A light front panel on a robot stand needs holding on its right side. Two equal pieces do it, one above the other, which makes 1,200 a year.

The panel is set back behind two posts, whose inner faces end 11 mm in front of it. Measure from the M5 threaded hole in the post's inner face. The panel's front face is square to that post face and lies 33 mm behind the hole. The panel's own 5.5 mm hole is 32 mm in from the post face, at the same height. Its edge ends 4 mm short of the plane of that post face.

Both screws are M5 with 8.5 mm heads, and a hex key must reach them from the front or from the open middle of the stand. The panel weighs about 0.5 kg and carries a cable socket, so expect small tugs only. The piece stays in view, in an indoor hall where it gets wiped down.

Two faces at right angles, 32 and 33 mm away from each other's holes, can be joined by one strip with two 45° bends. One end lies flat on the post, the other flat on the panel's front, and the slope between them leaves both screw heads open to a key.

The load is trifling, so 2 mm sheet 10 mm wide is enough. That leaves 2.25 mm of metal on each side of a 5.5 mm hole. Each hole sits 5 mm from its end, and the flats run on far enough for the 8.5 mm head to clear the bend by more than 3 mm.

I use 304 stainless because the strip is seen and wiped, and it needs no paint that a screw head would crack. It is laser cut, bent twice on a press brake and then drilled, so the bends don't shift the holes. The end corners are rounded to 4 mm.

The model, in CadQuery:

```python
"""Panel stay. A slim strip from the post to the panel, with an eye at each end.

The origin is in the middle of the stand, level with the holes; X points right and Y to the rear.
The post's threaded hole is at (175, -197, 0), and the panel's front face at y = -164.
"""

import math
import cadquery as cq

CLEARANCE = {2: 2.4, 3: 3.4, 4: 4.5, 5: 5.5, 6: 6.6, 8: 9, 10: 11, 16: 18}
STAND = 500
STAND_TUBE = 75
OPENING = STAND - 2 * STAND_TUBE
PANEL_Y = -164
SHEET_T = 2
FIXING_Y = -197
STAY_X = 143
STAY_WIDTH = 10

STAY_CORNER = 4

# Both bends are 45 degrees; the corners of the two sides lie this far along from the middle's
MITRE = SHEET_T / 2 * math.tan(math.radians(22.5))
POST_X = OPENING / 2
BEND_X = STAY_X + 9
BEND_Y = FIXING_Y + 10

OUTER = [(POST_X, BEND_Y + MITRE), (BEND_X + MITRE, PANEL_Y)]
INNER = [(BEND_X - MITRE, PANEL_Y - SHEET_T), (POST_X - SHEET_T, BEND_Y - MITRE)]
STAY_OUTLINE = [
    (POST_X, FIXING_Y - STAY_WIDTH / 2),
    *OUTER,
    (STAY_X - STAY_WIDTH / 2, PANEL_Y),
    (STAY_X - STAY_WIDTH / 2, PANEL_Y - SHEET_T),
    *INNER,
    (POST_X - SHEET_T, FIXING_Y - STAY_WIDTH / 2),
]


def bend_edges(corners):
    """Selects the upright edges at these two corners."""
    a, b = [cq.selectors.NearestToPointSelector((x, y, 0)) for x, y in corners]
    return a + b


# The sheet is bent on a radius of its thickness
stay = (
    cq.Workplane("XY")
    .polyline(STAY_OUTLINE)
    .close()
    .extrude(STAY_WIDTH / 2, both=True)
    .edges("|Z")
    .edges(bend_edges(OUTER))
    .fillet(2 * SHEET_T)
    .edges("|Z")
    .edges(bend_edges(INNER))
    .fillet(SHEET_T)
    .edges("(|X and <Y) or (|Y and <X)")
    .fillet(STAY_CORNER)
)

post_hole = (
    cq.Workplane("YZ", origin=(OPENING / 2, FIXING_Y, 0))
    .circle(CLEARANCE[5] / 2)
    .extrude(-(SHEET_T + 0.5))
)
panel_hole = (
    cq.Workplane("XZ", origin=(STAY_X, PANEL_Y, 0))
    .circle(CLEARANCE[5] / 2)
    .extrude(SHEET_T + 0.5)
)

result = stay.cut(post_hole).cut(panel_hole)
```
